Under the post of an engine stand runs a channel with upright sides, 52.3 mm apart inside. Please design the plate that closes its top there and takes the thrust of the post's gusset.

Measure from the rear end, where the plate butts against the flat face of a steel angle, their tops flush. The post's front wall stands on the plate 26 mm ahead. The gusset is 12.7 mm thick, stands on the centreline from 68 to 114 mm ahead, and presses down with up to 19 kN. A folding leg pivots 171 mm ahead, 21 mm below the top; its tail sweeps a radius of 35.5 mm. Everything here is welded steel and gets painted. Yearly need: 3,000.

The gusset presses on a narrow line midway between the channel's sides, so the plate works as a short bridge, 52.3 mm wide. Counting only the 46 mm under the gusset, 19 kN gives about 218 N m. In 12.7 mm plate that is about 175 MPa. An 8 mm plate would see about 440 MPa, above the 355 MPa yield of S355, so I use 12.7 mm S355.

It is a plain laser-cut rectangle that fills the channel's width and is welded to both sides and to the angle. No holes are needed.

The length is 131 mm. That carries the plate 17 mm past the gusset's toe, to spread the thrust, and still leaves about 5 mm to the leg's swinging tail.

The part in FreeCAD (millimetres):

```python
"""Stub. The plate that closes the hinge's channel to a box under post and gusset."""

import FreeCAD as App
import Part
from FreeCAD import Vector

TUBE = 50.8
HINGE_GAP = TUBE + 1.5  # the width of floor and stub; leaves the leg play after welding and coating
ANGLE_T = 6.35
ROOT_ROOM = 3.175  # the beam stands off the angle's upright flange, clear of a root fillet up to R8
ANGLE_OUT = TUBE / 2 + ROOT_ROOM + ANGLE_T  # beam's middle to the outside of an angle that lies on it
STUB_END = 166
GUSSET_T = 12.7  # the gusset's thickness, and this plate's too

result = Part.makeBox(
    HINGE_GAP, STUB_END - ANGLE_OUT, GUSSET_T, Vector(-HINGE_GAP / 2, 0, 0)
)
Part.show(result)
```
